Each of a grill burner's two heat shutters hangs on an upright tube, 10 mm across with a 1 mm wall, and turns on a pivot at either end. This part is the pivot's end piece: it continues the tube by 30 mm and takes an M6 thread on the axis. Below, the M6 stud of a clamping knob reaches 10.8 mm into it through the burner's floor; above, an M6 screw reaches in 8.7 mm. At the upper end, the shutter's 0.8 mm sheet runs along tube and end piece in one line. The shutter weighs well under 1 kg, but the knob is tightened by hand, and the upper end gets as hot as 200 °C. Four go into each grill, so 1,200 a year.

A tube with an 8 mm bore cannot hold an M6 thread, so its ends need solid pieces. I turn them from 10 mm bright bar in stainless 304. The bar matches the tube's outside, so the shutter's sheet lies against one straight line, and it welds to the tube without rusting at 200 °C.

The thread is 14 mm deep, so the knob's stud, at 10.8 mm, clamps before it touches the bottom. The core hole runs on to 17 mm for the tap's lead. That leaves 13 mm solid toward the tube.

The end that meets the tube has a 1 mm chamfer, which makes a groove for the weld. The tapped end is broken only 0.3 mm, so that enough of its face bears on the floor or on the bush. One shape serves top and bottom, which keeps 1,200 pieces to a single lathe program.

The part in build123d (millimetres):

```python
"""Shutter pin."""

from build123d import *

PIVOT_D = 10
PIVOT_L = 30


def turned(profile):
    """Revolves (radius, z) corners about z."""
    with BuildSketch(Plane.XZ) as sketch:
        Polygon(*profile, align=None)
    revolve(sketch.sketch, Axis.Z)


SHUTTER_PIN = [(3, 0), (PIVOT_D / 2 - 0.3, 0), (PIVOT_D / 2, 0.3), (PIVOT_D / 2, PIVOT_L - 1), (PIVOT_D / 2 - 1, PIVOT_L), (0, PIVOT_L), (0, 17), (2.5, 17), (2.5, 14), (3, 14)]

with BuildPart() as pin:
    turned(SHUTTER_PIN)

result = pin.part
```
